Links a pneumatic piston to the tool plate outside. Separate guides take the side loads. Distances run from the plate end, retracted.
- Plate end: sits 2 mm deep in a 15.5 mm seat; an M10 screw reaches 16.3 mm in.
- Piston end: bears at 128.5 mm in a 16 mm recess; an M8 screw reaches 16.4 mm in.
- A wiper lip touches at 12.2 mm, and a bush of about 16.02 mm bore runs from 20.6 to 35.6 mm. The rod moves 80 mm outward through both.
- The seal's free lips measure 15.2 mm, and the plate end is pushed through them at assembly.
- The rod must be held against turning while the M10 screw is tightened.
- Up to 6,100 N push or pull, when an end stop catches the load. Dusty air, 0 to 60 °C. 1,500 a year.

Dust and wiping lips call for a hard, rustproof surface, so I use stainless 420, quenched and tempered as sold. It is turned, tapped at both ends and ground to 15.96 mm, which leaves about 0.06 mm in the bush.

The length is the 128.5 mm between the two bearing faces. Both threads are 19 mm deep, more than either screw needs.

The plate end has a 15 mm neck, 10 mm long, which passes the free lips untouched. A 15° ramp then lifts them onto the full diameter, reached at 11.8 mm, just before the wiper's retracted place. Flats 13 mm across lie on the neck, so a spanner never marks the sealing surface. This is also the weakest section: about 88 mm² round the M10 thread, or 6,100 / 88 = 69 N/mm² from the pull.

The part in build123d (millimetres):

```python
"""Piston rod."""

import math
from collections import namedtuple
from build123d import *

Thread = namedtuple("Thread", "d pitch core")
M8 = Thread(8, 1.25, 6.8)
M10 = Thread(10, 1.5, 8.5)
DRILL_POINT = 140
EDGE = 0.4  # edge break
LEAD_IN = 0.5
SEAL_LEAD_ANGLE = 30  # where a seal enters
ROD_LEAD_ANGLE = 15  # where a rod enters a lip
STROKE = 80
YOKE_T, YOKE_GAP = 12, 5
FRONT_T = 25
HOUSING_H = 140
Z_FRONT = YOKE_T + YOKE_GAP + FRONT_T  # the housing's front end
Z_REAR = Z_FRONT + HOUSING_H
RUN_OUT = 4  # drilled beyond a blind thread
SPIGOT_H = 15
BUFFER_PROUD = 2
PISTON_T = HOUSING_H - 2 * (SPIGOT_H + BUFFER_PROUD) - STROKE
SLEEVE_SEAT = 5.5
SLEEVE_BASE = 8
SLEEVE_RECESS = 2
Z_PISTON = Z_REAR - SPIGOT_H - BUFFER_PROUD - PISTON_T
RodEnd = namedtuple("RodEnd", "neck flats length")
PISTON_ROD_END = RodEnd(15, 13, 10)
PISTON_ROD_D, ROD_PLAY = 16, 0.04
ROD_THREAD = 19
YOKE_RECESS = 2
Z_RODS = YOKE_T - YOKE_RECESS
Z_SLEEVE_FLOOR = SLEEVE_SEAT - SLEEVE_BASE + SLEEVE_RECESS  # where rod and washer bear, just outside the piston's faces
PISTON_ROD_L = Z_PISTON + Z_SLEEVE_FLOOR - Z_RODS


def facing(point, normal):
    """A place on a face, with z out of the metal."""
    return Plane(origin=point, z_dir=normal).location


def half_section(*points):
    """An outline of (radius, z), to revolve about z."""
    return Face(Wire.make_polygon([(r, 0, z) for r, z in points]))


def ramp(across, angle=SEAL_LEAD_ANGLE):
    """Length of a seal's lead-in."""
    return across / math.tan(math.radians(angle))


def tip(d):
    """Length of a drill's point."""
    return d / 2 / math.tan(math.radians(DRILL_POINT / 2))


def hole(*steps, mouth=0.0, pointed=False, for_seal=False):
    """Cuts a hole of (diameter, depth) steps at the current locations, with a chamfered mouth."""
    top = ramp(mouth) if for_seal else mouth
    points = [(0, 0)] + ([(steps[0][0] / 2 + mouth, 0)] if mouth else [])
    for d, depth in steps:
        points += [(d / 2, -top), (d / 2, -depth)]
        top = depth
    points.append((0, -top - (tip(steps[-1][0]) if pointed else 0)))
    add(Solid.revolve(half_section(*points), 360, Axis.Z), mode=Mode.SUBTRACT)


def tapped(thread, depth):
    hole((thread.d, depth), (thread.core, depth + RUN_OUT), mouth=LEAD_IN, pointed=True)


def rod_neck(end, d):
    """A rod's yoke end: the neck, and the ramp that lifts the lips onto diameter d."""
    neck = end.neck / 2
    return [(neck - EDGE, 0), (neck, EDGE), (neck, end.length), (d / 2, end.length + ramp(d / 2 - neck, ROD_LEAD_ANGLE))]


def yoke_rod(end, d, length, edge):
    with BuildPart() as rod:
        revolve(half_section((0, 0), *rod_neck(end, d), (d / 2, length - edge), (d / 2 - edge, length), (0, length)), Axis.Z)
        # Thread for the yoke screw, and spanner flats
        with Locations(facing((0, 0, 0), (0, 0, -1))):
            tapped(M10, ROD_THREAD)
        with PolarLocations(end.flats / 2, 2):
            Box(d, d, end.length, align=(Align.MIN, Align.CENTER, Align.MIN), mode=Mode.SUBTRACT)
    return rod.part


with BuildPart() as rod:
    add(yoke_rod(PISTON_ROD_END, PISTON_ROD_D - ROD_PLAY, PISTON_ROD_L, LEAD_IN))
    with Locations((0, 0, PISTON_ROD_L)):
        tapped(M8, ROD_THREAD)

result = rod.part
```
